A blade holder on three grooved wheels travels 20 mm along a 30° slope. This part is its track. Measure x down the slope from the cutting point, y from the track's centre line, and z from the seat on the casing floor.

- Wheels: running diameter 12, outside diameter 14. With the blade shut, two stand at x = 13.5 and 47.5, y = 4, and one at x = 30.5, y = -4. Open, all stand 20 further down.
- Grooves: z = 9.46 to 11.54. Screw heads under the wheels reach down to z = 6.85.
- The third wheel's screw is tightened from below, with the blade open, before the track goes into the casing.
- Casing floor: 3.4 mm holes on the centre line at x = 25 and 60.
- Room: x = 11 to 77, y = ±14.

A wheel presses sideways with up to about 120 N. Plant dust. Ten a year.

Three wheels between two edges ask for a channel with inward lips. I mill it from 6061-T6: outline, gap, T-slot and threads in one set-up, so the two running edges come out parallel. It is then anodised.

The lips are 2 mm thick in grooves of 2.08 mm. Their edges stand 20.04 mm apart. The wheels span 12 + 8 = 20 mm, and setting the third wheel takes out the last 0.04 mm. Behind the lips the channel is 23 mm wide, which clears the wheels' rims by 0.5 mm.

The room across is 28 mm, so the body is 27 mm wide with 2 mm side walls. The 4 mm floor carries two M3 threads for screws from under the casing. It lies almost 3 mm below the wheels' screw heads.

The track runs from x = 12 to 74 and supports every wheel at both ends of travel. A 4 mm hole at x = 50.5, y = -4 lets a key reach the third wheel's screw.

The model, in OpenSCAD:

```openscad
// Blade guide. A channel whose two lips run in the wheels' grooves. x and y are the brief's; the seat on the casing floor lies at z = -19.

$fn = 96;

BLADE_STROKE = 20;
FLOOR_W = -19;
GUIDE_W = 27;
GUIDE_U = [12, 74];
GUIDE_TOP = -7.5;
GUIDE_FLOOR = 4;
GUIDE_LIP = 2;
GUIDE_ROOM = 23;
GUIDE_SCREWS = [25, 60];
WHEEL_TRACK = 8;
WHEEL_ROOT = 12;
WHEEL_U = 30.5;
SET_WHEEL = [WHEEL_U, -WHEEL_TRACK / 2];
SET_KEY_HOLE = 4;
GUIDE_GAP = WHEEL_ROOT + WHEEL_TRACK + 0.04;
eps = 0.01;

// A hole down through the guide's floor.
module bore(d) {
    translate([0, 0, -GUIDE_FLOOR - eps])
        cylinder(d = d, h = GUIDE_FLOOR + 2 * eps);
}

module profile() {
    difference() {
        translate([-GUIDE_W / 2, FLOOR_W])
            square([GUIDE_W, GUIDE_TOP - FLOOR_W]);
        translate([-GUIDE_ROOM / 2, FLOOR_W + GUIDE_FLOOR])
            square([GUIDE_ROOM, GUIDE_TOP - GUIDE_LIP - FLOOR_W - GUIDE_FLOOR]);
        translate([-GUIDE_GAP / 2, FLOOR_W + GUIDE_FLOOR])
            square([GUIDE_GAP, GUIDE_W]);
    }
}

difference() {
    translate([GUIDE_U[0], 0, 0])
        rotate([90, 0, 90])
            linear_extrude(GUIDE_U[1] - GUIDE_U[0])
                profile();
    for (u = GUIDE_SCREWS)
        translate([u, 0, FLOOR_W + GUIDE_FLOOR])
            bore(3);
    translate([SET_WHEEL[0] + BLADE_STROKE, SET_WHEEL[1], FLOOR_W + GUIDE_FLOOR])  // a key reaches the middle wheel's screw
        bore(SET_KEY_HOLE);
}
```
